A draw-wire sensor rides on the rod of a small hydraulic cylinder and measures its stroke; this part holds the free end of the wire on the cylinder's body. It is clamped in a 1.5 mm gap between the body's front face and a screwed nose, 27 mm in diameter with a 22 mm thread. The wire runs parallel to the rod, 62 mm from its axis. With the rod in, the sensor's outlet stops 14 mm in front of the body's face, yet the wire's hook needs 45 mm. On the same side an oil elbow starts 12 mm behind the face and reaches 37 mm from the axis. The pull is about 5 N, the place is oily and dusty, and eight a year are wanted.

A flat tab would leave only 12.5 mm for the hook, so the hook's hole has to lie well behind the face it is clamped to. The arm therefore goes out, back and out again.

It leaves the clamped ring, turns back 49 mm from the axis, where it clears the elbow by about 11 mm, and runs back 35 mm. It then turns outward to a 3 mm hole at 62 mm. That leaves 47.5 mm to the sensor's outlet.

The ring is 29 mm across with a 22.4 mm hole, so it slips over the nose's thread and is clamped under its 27 mm shoulder. The arm is 9 mm wide, ample for 5 N.

I cut it by laser from 1.5 mm stainless 304, which fills the clamping gap and needs no coating, and fold it with two bends of 1.5 mm inside radius.

The part in build123d (millimetres):

```python
"""Small wire anchor."""

import math
from typing import NamedTuple
from build123d import *

Z = Vector(0, 0, 1)
STANDING = (Align.CENTER, Align.CENTER, Align.MIN)
COARSE = {3: 0.5, 4: 0.7, 5: 0.8, 6: 1, 8: 1.25, 10: 1.5, 12: 1.75, 14: 2}
CORE = {3: 2.5, 4: 3.3, 5: 4.2, 6: 5, 8: 6.8, 10: 8.5, 12: 10.2, 14: 12, 9.73: 8.8, 19.05: 17.5}
PORT = 9.73
PORT_PITCH = 0.907
CAVITY, CAVITY_PITCH = 19.05, 1.588  # 3/4-16 UNF cartridge cavities
DRILL_POINT = 118


class Size(NamedTuple):
    """One bore of cylinder. All sizes are diameters"""
    bore: float
    rod: float
    outside: float
    thread: float  # cap and gland in the barrel
    nose_thread: float
    nose: float
    piston_thread: int
    pocket: float  # in the cap, for the piston's nut


SMALL = Size(25, 12, 32, 27, 22, 27, 8, 17)
TAB_T = 1.5
WIRE_X = 62
ANCHOR_W, ANCHOR_CRANK, ANCHOR_BACK, HOOK_HOLE = 9, 49, 35, 3  # the small anchor is cranked back, to leave 45 for the wire's hook


class Bore(NamedTuple):
    """A hole: "through", "blind" (with the drill's point), "flat", "ream", "tap" (blind) or "tap through"."""
    kind: str
    d: float
    at: Vector
    along: Vector
    depth: float
    sink: float = 0  # diameter of a 90 degree countersink


def pitch_of(d):
    return {**COARSE, PORT: PORT_PITCH, CAVITY: CAVITY_PITCH}[d]


def facing(at, z, x=None):
    return Location(Plane(at, x_dir=x, z_dir=z))


def peg(d, at, along, length, mode=Mode.ADD):
    with Locations(facing(at, along)):
        Cylinder(d / 2, length, align=STANDING, mode=mode)


def drill(bores):
    for bore in bores:
        d, depth = bore.d, bore.depth
        peg(d, bore.at, bore.along, depth, Mode.SUBTRACT)
        if bore.kind == "tap":
            d, depth = CORE[d], depth + 3 * pitch_of(d)
            peg(d, bore.at, bore.along, depth, Mode.SUBTRACT)
        if bore.kind in ("blind", "tap"):
            with Locations(facing(bore.at + bore.along * depth, bore.along)):
                Cone(d / 2, 0, d / 2 / math.tan(math.radians(DRILL_POINT / 2)), align=STANDING, mode=Mode.SUBTRACT)
        if bore.sink:
            with Locations(facing(bore.at, bore.along)):
                Cone(bore.sink / 2, 0, bore.sink / 2, align=STANDING, mode=Mode.SUBTRACT)


def downward(kind, d, spots, top, depth, sink=0):
    return [Bore(kind, d, Vector(x, y, top), -Z, depth, sink) for x, y in spots]


def folded_strip(line, thickness, radius, width, plane=Plane.YZ):
    """A strip across the plane, whose middle follows the line in it."""
    with BuildSketch(plane) as side:
        with BuildLine():
            FilletPolyline(*line, radius=radius + thickness / 2)
        trace(line_width=thickness)
    extrude(side.sketch, amount=width / 2, both=True)


top, foot = TAB_T / 2, TAB_T / 2 - ANCHOR_BACK
with BuildPart() as piece:
    Cylinder(SMALL.nose / 2 + 1, TAB_T, align=STANDING)
    folded_strip([(0, top), (ANCHOR_CRANK, top), (ANCHOR_CRANK, foot), (WIRE_X + ANCHOR_W / 2, foot)], TAB_T, TAB_T, ANCHOR_W, Plane.XZ)
    drill(downward("through", SMALL.nose_thread + 0.4, [(0, 0)], TAB_T, TAB_T) + downward("through", HOOK_HOLE, [(WIRE_X, 0)], TAB_T - ANCHOR_BACK, TAB_T))

result = piece.part
```
